Background: a telescope's fork may turn almost two turns. At each end of that travel, a swinging steel arm must catch it through a rubber buffer. This part holds the two buffers under the fork's stainless steel floor plate.

Requirements, with radii from the fork's axis and heights from the floor's underside:
- Two buffers, 70 mm across, each with an M12 stud 14 mm long. They sit back to back at radius 280, 47 mm down, and face along the direction of turning.
- Peak force 21 kN on either buffer.
- Free room: radius 232 to 340, and 115 mm down to a fixed disc that it must not touch.
- Joined to the floor for good; the floor is painted afterwards.
- Quantity: six a year.

The buffers push sideways on a short cantilever. At 21 kN and 47 mm the root sees 987 Nm. A flat bar 80 mm wide and 30 mm thick has a section modulus of 80 × 30² / 6 = 12,000 mm³, so the stress is 82 MPa, well below the yield of 304. The same steel as the floor welds to it without trouble.

One M12 thread right through takes both studs. Their 28 mm leaves 2 mm between the tips, so neither stops the other from seating. The bar is 82 mm long, which puts its lower end 35 mm below the thread. Together with the 80 mm width, that backs the whole 70 mm face of each buffer.

It spans radius 240 to 320 and leaves 33 mm above the disc. The work is one saw cut to length, one tapped hole and a weld.

The model, in build123d:

```python
"""Stop lug. z counts up from its lower end, and its top at z = 82 is welded to the floor's underside. x points away from the fork's axis, and x = 0 lies at radius 280."""

from build123d import *

DOWN = (0, 0, -1)
MAGNET_RING_T = 14
STATOR_IRON_T = 11
WINDING_T = 24
AIR_GAP = 3
MAGNET_T = 8
MOTOR_STACK = MAGNET_RING_T + MAGNET_T + AIR_GAP + WINDING_T + STATOR_IRON_T
PIER_Z = 595
DISC_T = 50
DISC_TOP = PIER_Z + DISC_T
SEAT_D = 2
SEAT_Z = DISC_TOP - SEAT_D
HUB_Z = SEAT_Z + MOTOR_STACK
STOP_RING_T = 20
STOP_LUG_W = 80
STOP_LUG_T = 30
STOP_LUG_H = 82
BOX_Z = 760


def drill(d, depth, mouths, way=DOWN):
    """Holes in the piece at hand."""
    with Locations(*[Location(Plane(m, z_dir=way)) for m in mouths]):
        Cylinder(d / 2, depth, align=(Align.CENTER, Align.CENTER, Align.MIN), mode=Mode.SUBTRACT)


def brick(x0, x1, y0, y1, z0, z1, mode=Mode.ADD):
    with Locations((x0, y0, z0)):
        Box(x1 - x0, y1 - y0, z1 - z0, align=Align.MIN, mode=mode)


with BuildPart() as lug:
    brick(-STOP_LUG_W / 2, STOP_LUG_W / 2, -STOP_LUG_T / 2, STOP_LUG_T / 2, 0, STOP_LUG_H)
    drill(12, STOP_LUG_T, [(0, STOP_LUG_T / 2, HUB_Z + STOP_RING_T / 2 - BOX_Z + STOP_LUG_H)], (0, -1, 0))

result = lug.part
```
